This arm links a drive wheel and a caster on one side of a robot, and swings 2.5° each way about a pivot between them. Taking distances rearward from the wheel axle and heights from the floor, the axle is at 0 and 100 mm, with a gear reducer that has a 90 mm pilot and six M8 screws on a 108 mm circle; the pivot, a welded-in boss with a 39.7 mm spigot, is at 130 and 105; a fixed 30 mm rubber buffer at 250 and 105 must limit the swing; and the caster's mounting plate, with its top at 115, runs from 297 to 393 and is welded on. The caster pushes up with 1.4 kN, at a point that swivels on a 25 mm radius about 345 mm, 39 mm inboard of the arm's middle; shocks may double that, room ends 174 mm above the floor at the axle and 156 mm from 219 rearward, and 600 are needed a year.

The caster pushes inboard of the arm, so the arm twists as well as bends. A 15 mm plate takes both without a welded box. It is laser cut, and the same flat plate serves left and right.

The weakest place is the neck just ahead of the caster plate, 25 mm high. With the caster swung inboard, the moment there is 1,400 × 52 = 73 N m, or 47 MPa. A twist of 1,400 × 64 = 90 N m adds about 67 MPa of shear, which makes some 125 MPa together. A shock doubles that to 250, above the yield of S235, so the plate is S355.

The nose is rounded at 66 mm, which leaves 12 mm outside the reducer's screw circle and stays under the room limit at full swing. With the caster up, the top edge there rises from 140 to 149 mm, under its limit of 156. The buffer works inside a hole of 30 + 2 × 120 × sin 2.5° = 40.5 mm, whose edge meets it at both ends of the swing. The reducer's pilot is bored after welding, parallel to the pivot.

The part in OpenSCAD (millimetres):

```openscad
// Rocker.

$fn = 96;

PLATE = 10;
WHEEL_D = 200;
AXLE_Z = WHEEL_D / 2;
ARM_T = 15;
PIVOT_Y = 130;
PIVOT_Z = 105;
BOSS_SPIGOT = 40;
ROCKER_STOP = [120, 2.5];
STOP_BUSH_D = 30;
CASTER = [182, 345];
CASTER_H = 105;
REDUCER_PILOT = 90;
REDUCER_BOLT_R = 54;
CLEAR_M8 = 9;  // ISO 273 medium
CORNER_R = 4;
eps = 0.01;

SHELF_TOP = CASTER_H + PLATE;

tail = CASTER[1] + 17;
step = CASTER[1] - 52;
nose = REDUCER_BOLT_R + 12;

function polar(r, angle, about = [0, 0]) = about + r * [cos(angle), sin(angle)];

function around(r, count, start = 0, about = [0, 0]) =
    [for (k = [0 : count - 1]) polar(r, start + 360 * k / count, about)];

function unit(v) = v / norm(v);

// Arc of radius r that rounds the corner p between its neighbours a and b.
function fillet(a, p, b, r, n = 16) =
    let (
        u = unit(a - p),
        v = unit(b - p),
        half = acos(u * v) / 2,
        centre = p + unit(u + v) * r / sin(half),
        from = p + u * r / tan(half) - centre,
        start = atan2(from[1], from[0]),
        sweep = -sign(cross(u, v)) * (180 - 2 * half)
    )
    [for (i = [0 : n]) polar(r, start + sweep * i / n, centre)];

// Round holes through the plate.
module punch(points, d) {
    for (p = points)
        translate([p[0], p[1], -eps])
            cylinder(d = d, h = ARM_T + 2 * eps);
}

// The hole whose edge meets the buffer at each end of the swing.
module stop_hole(x, stop) {
    arm = stop[0];
    angle = stop[1];
    punch([[x + arm, PIVOT_Z]], round(10 * (STOP_BUSH_D + 2 * arm * sin(angle))) / 10);
}

module outline() {
    front = [for (i = [0 : 104]) polar(nose, 80 + 2 * i, [0, AXLE_Z])];
    path = [
        front[len(front) - 1],
        [105, 72],
        [step - 15, 72],
        [step, SHELF_TOP],
        [tail, SHELF_TOP],
        [tail, 130],
        [tail - 17, 140],
        [PIVOT_Y, 140],
        front[0]
    ];
    polygon(concat(
        front,
        [for (i = [1 : len(path) - 2])
            each fillet(path[i - 1], path[i], path[i + 1], CORNER_R)]
    ));
}

module rocker() {
    difference() {
        linear_extrude(height = ARM_T) outline();
        punch([[0, AXLE_Z]], REDUCER_PILOT, $fn = 180);
        punch(around(REDUCER_BOLT_R, 6, 0, [0, AXLE_Z]), CLEAR_M8);
        punch([[PIVOT_Y, PIVOT_Z]], BOSS_SPIGOT);
        stop_hole(PIVOT_Y, ROCKER_STOP);
        punch([[85, 105], [325, 128]], 11);  // tooling holes
    }
}

rocker();
```
